We want to support the free end of a motor's belt pulley. The pulley has an 8 H7 bore, and the motor's shaft fills it to within 4.5 mm of the free face, which is the datum. A sealed ball bearing, 5 x 11 x 5, stands in line with it, its near face 0.7 mm from the datum. The bearing's inner ring is 6.9 mm across; its outer ring stands still. Your part joins pulley and inner ring. It turns at up to 6,000 rpm, carries 75 N of belt load at the bearing, and passes no torque. It must stay put without any screw, as there is no room for one. Quantity: 360 a year.

With no room for a screw, both ends rely on their fits. I turn a small stepped pin from free-cutting steel, then grind the two diameters that matter.

The plug is 8.035 h6. In an 8 H7 bore that is 0.011 to 0.035 mm tight at every combination of limits. It is 4.2 mm long, which stops 0.3 mm short of the motor's shaft. The journal is 5.005 mm, lightly tight in the bearing, and 5 mm long to match it.

Between them a collar 0.7 mm high sets the gap. At 6.5 mm across it stays inside the 6.9 mm inner ring, so it cannot rub on the seal.

The load acts 2.5 mm from the collar. Bending at the journal's root is 75 × 2.5 / (π × 5³ / 32) = 15 MPa, little even for a shaft that turns under load.

CAD program (FreeCAD, mm):

```python
"""Pulley journal."""

import FreeCAD as App
import Part
from FreeCAD import Vector

EDGE = 0.3
SHAFT_D = 8
PULLEY_BEARING_BORE = 5
PULLEY_BEARING_W = 5
JOURNAL_D = PULLEY_BEARING_BORE + 0.005  # k5
JOURNAL_COLLAR = (6.5, 0.7)  # it meets the inner ring only: diameter, height
JOURNAL_PLUG_D = SHAFT_D + 0.035  # h6 on this size, in the pulley's H7 bore
JOURNAL_PLUG_L = 4.2  # pressed flush into the pulley's bore, short of the motor's shaft


def half_section(points):
    """Half of a turned section, from points (radius, z)."""
    corners = [Vector(r, 0, z) for r, z in points]
    return Part.Face(Part.makePolygon(corners + corners[:1]))


def journal_outline():
    """From the bearing's end to the plug's; the pulley's face lies at z = 0."""
    r, (collar, high), plug = JOURNAL_D / 2, JOURNAL_COLLAR, JOURNAL_PLUG_D / 2
    end = -high - PULLEY_BEARING_W
    return [(r - EDGE, end), (r, end + EDGE), (r, -high), (collar / 2, -high), (collar / 2, 0), (plug, 0), (plug, JOURNAL_PLUG_L - EDGE), (plug - EDGE, JOURNAL_PLUG_L)]


outline = journal_outline()
journal = half_section([(0, outline[0][1]), *outline, (0, JOURNAL_PLUG_L)]).revolve(Vector(0, 0, 0), Vector(0, 0, 1), 360)

result = journal
Part.show(result)
```
